- Job: anchor a robot's moving cable on the rear of a post, where it turns from a free arch into a fixed drop.
- Datum: the post's rear face and centre line, and the lower of two M3 threads. The second thread is 16 mm higher; the post is 22 mm wide.
- The cable passes vertically through an M20 x 1.5 gland, 24 mm behind the post and 1 mm to its outer side.
- The gland has 9 mm of thread, a 5 mm nut and a collar 27.2 mm across. Its seat is 30 mm above the lower thread.
- A beam cover begins at that same height and stands 1.2 mm behind the post's face.
- The cable should go in with its gland already on it.
- Load: a 50 N tug on the cable, up or down; constant swaying.
- 400 a year, for indoor use.

A tug of 50 N at the gland bends the upright most at its upper screw. There the 3 mm sheet is 22 mm wide less a 3.4 mm hole, so the section modulus is 28 mm³, and 50 N x 22.5 mm gives only 40 MPa. That leaves plenty in S235 for years of swaying. The gland's 9 mm thread takes the 3 mm sheet and the 5 mm nut with 1 mm to spare.

It is a plain angle with one bend: a 36 mm upright on the post and a shelf whose top is level with the beam cover's lower edge. The upright matches the post's 22 mm. The shelf widens to 30 mm, so that it carries the gland's collar.

The gland's seat is a 20.4 mm slot, open to the rear. The cable and gland slip in sideways, and the nut then clamps them. The fork's ends run 6 mm past the gland's thread.

Laser cutting, one bend and powder coating finish it.

CAD program (build123d, mm):

```python
"""Cable bracket.

The post's rear face is x = 0, with the cable behind it at negative x. The post's centre line is y = 119, and y grows toward its outer side. z points up, and the lower thread is at z = 236.
"""

from build123d import *

FRAME_T = 3.0
CLEAR = {3: 3.4, 4: 4.5, 5: 5.5}
HALF_W = 130
POST_W = 22
POST_IN, POST_Y = HALF_W - POST_W, HALF_W - POST_W / 2
BRACKET_SCREW_Z = (236, 252)
BEAM_Z0 = 266
BRACKET_GLAND, GLAND_HOLE = (-24, 120), 20.4  # M20 x 1.5
FORK_BACK, FORK_FRONT, FORK_HALF, BRACKET_FOOT_Z = -40, -7.5, 15, 230
AXES = {"x": (1, 0, 0), "y": (0, 1, 0), "z": (0, 0, 1)}
CUT = Mode.SUBTRACT


def outline(corners):
    """A polygon; a third number rounds that corner."""
    with BuildSketch() as sketch:
        Polygon(*[c[:2] for c in corners], align=None)
        for corner in corners:
            if len(corner) > 2 and corner[2]:
                fillet(sketch.vertices().sort_by_distance((*corner[:2], 0))[0], corner[2])
    return sketch.sketch


def rectangle(u0, u1, v0, v1, r=0):
    return outline([(u0, v0, r), (u1, v0, r), (u1, v1, r), (u0, v1, r)])


def circles(points, d):
    with BuildSketch() as sketch:
        with Locations(*points):
            Circle(d / 2)
    return sketch.sketch


def slots(points, length, width, angle=0):
    with BuildSketch() as sketch:
        with Locations(*points):
            SlotOverall(length, width, rotation=angle)
    return sketch.sketch


def open_slot(end, width, toward):
    """A slot from a round end out through the edge, along the first axis."""
    return slots([(end[0] + toward * width / 2, end[1])], 2 * width, width)


def folded(line, t, r=None, radii=None):
    """The section of a bent sheet, which lies to the left of the line. r: the inside radius; radii: another one at some corners."""
    points = [Vector(*p) for p in line]
    ways = [(b - a).normalized() for a, b in zip(points, points[1:])]
    lefts = [Vector(-w.Y, w.X) for w in ways]
    near, far = [line[0]], [tuple(points[0] + lefts[0] * t)[:2]]
    for k in range(1, len(ways)):
        inside, turns_left = (radii or {}).get(k, r or t), ways[k - 1].cross(ways[k]).Z > 0
        near.append((*line[k], inside + t * turns_left))
        far.append((*tuple(points[k] + (lefts[k - 1] + lefts[k]) * t)[:2], inside + t * (not turns_left)))
    return outline([*near, line[-1], tuple(points[-1] + lefts[-1] * t)[:2], *far[::-1]])


def prism(axis, sketch, a, b, mode=Mode.ADD):
    """Extrudes a sketch along an axis from a to b. The sketch's axes are y z, x z or x y."""
    plane = {"x": Plane.YZ.offset(min(a, b)), "y": Plane.XZ.offset(-min(a, b)), "z": Plane.XY.offset(min(a, b))}[axis]
    extrude(plane * sketch, abs(b - a), dir=AXES[axis], mode=mode)


def drill(axis, points, d, a, b):
    prism(axis, circles(points, d), a, b, CUT)


x, y = BRACKET_GLAND
with BuildPart() as bracket:
    prism("y", folded([(0, BRACKET_FOOT_Z), (0, BEAM_Z0), (x, BEAM_Z0)], FRAME_T), POST_IN, HALF_W)
    prism("z", rectangle(FORK_BACK, FORK_FRONT, y - FORK_HALF, y + FORK_HALF, 2), BEAM_Z0 - FRAME_T, BEAM_Z0)
    prism("z", open_slot(BRACKET_GLAND, GLAND_HOLE, -1), BEAM_Z0 - FRAME_T, BEAM_Z0, CUT)
    drill("x", [(POST_Y, z) for z in BRACKET_SCREW_Z], CLEAR[3], -FRAME_T, 0)

result = bracket.part
```
